Two identical seals close the air path at the fan end of a robot vacuum cleaner, one on each side of a fixed plate with a 30 mm port. With two per robot, we need 400,000 a year.

Datum: port axis. On one side the seal sits on a round seat 39.4 mm across and meets the flat rear wall of the dust bin, which also has a 30 mm hole. The bin is lifted out upward for emptying, perhaps every day, so the seal must stay on the plate. On the other side it meets the flat face of the blower, whose inlet is 23 mm. Both gaps are 2.2 mm, give or take a few tenths. The air is up to 4,500 Pa below the surroundings and carries fine dust. To keep the bin easy to seat, the seal should push back with less than 8 N.

The gap varies by tenths of a millimetre and the permitted force is low, so a soft sponge is right and solid rubber is not. The ring is die-cut from self-adhesive foam, whose glued side stays on the plate when the bin is lifted.

It is 3 mm thick and works at 2.2 mm, a squeeze of 27 %, which still seals if the gap opens by a few tenths. The inside is 32 mm, so 1 mm of misplacement doesn't let it hang into the port. The outside is 38.4 mm, 0.5 mm within the seat's edge.

That leaves a band 3.2 mm wide with 354 mm² of area. A soft sponge gives about 15 kPa at this squeeze, well above the 4.5 kPa of suction. The force is then 5 N, below the 8 N allowed.

The part in CadQuery (millimetres):

```python
"""Port gasket."""

import cadquery as cq

RING_T = 3
PORT_GASKET = (32, 38.4)

ring = (
    cq.Workplane("XY")
    .circle(PORT_GASKET[1] / 2)
    .circle(PORT_GASKET[0] / 2)
    .extrude(RING_T)
)

result = ring
```
